The transformer's laminated core must be earthed at exactly one point, to the steel clamp in front of it. Design the link; it carries only leakage current. Quantity: 600 a year.

The datum lies on the core's underside, at the joint between two sheets that are scraped bare; y points forwards, z up. The sheets can be parted by about 0.5 mm, over a width of up to 20 mm. The core's front face is at y = 5. An insulating board and the clamp's inner wall stand in front of it, and neither goes below z = 0. The clamp's outer wall has its inner face at y = 32, with an M6 screw at x = 0, z = 14. A cabinet rail may lie at z = -4 and must not be touched.

The link goes in from below before the coils are fitted. It must not corrode against zinc-plated steel.

The only free way from core to clamp is underneath, in the 4 mm above the rail. A flat strip bent into a U fits: one leg goes up between the sheets, the base runs forwards at z = -2, and the other leg lies against the clamp's outer wall. The base keeps 1.75 mm from both core and rail.

The strip is copper, 16 x 0.5 mm. It is thin enough to slip between the sheets, and soft enough to bend with an inside radius of 0.5 mm. Tin plating suits the contact with zinc. The leg reaches 23 mm into the core, where the clamped stack grips it over a wide area.

The front leg has a 6.6 mm hole for the M6 screw, with 4.7 mm of copper at each side. Laser cutting and two bends need no special tool.

The part in CadQuery (millimetres):

```python
"""Core strap. z = 0 is the middle of the base's thickness, 2 mm below the core's underside."""

import cadquery as cq

STACK = 110
CLAMP_T, LINER_T = 3, 1
TIE_T = 1
TIE_Y = STACK / 2 + TIE_T
WEB_Y = TIE_Y + LINER_T
LOWER_W = 28
FACE_Y = WEB_Y + LOWER_W
SCREW_Z = 18
STRAP_T, STRAP_W, STRAP_Y, STRAP_Z, STRAP_H = 0.5, 16, 50, 2, 25
CLEARANCE = {3: 3.4, 6: 6.6, 8: 9}
STRAP_REACH = FACE_Y - CLAMP_T - STRAP_T / 2 - STRAP_Y

half_t = STRAP_T / 2

inside = (
    cq.Workplane("XY", origin=(0, half_t, half_t))
    .box(STRAP_W, STRAP_REACH - STRAP_T, STRAP_H - half_t, centered=(True, False, False))
    .edges("|X and <Z")
    .fillet(STRAP_T)
)

screw_hole = (
    cq.Workplane("XZ", origin=(0, STRAP_REACH, SCREW_Z - STRAP_Z))
    .circle(CLEARANCE[6] / 2)
    .extrude(STRAP_T, both=True)
)

strap = (
    cq.Workplane("XY", origin=(0, -half_t, -half_t))
    .box(STRAP_W, STRAP_REACH + STRAP_T, STRAP_H + half_t, centered=(True, False, False))
    .edges("|X and <Z")
    .fillet(2 * STRAP_T)
    .cut(inside)
    .cut(screw_hole)
)

result = strap
```
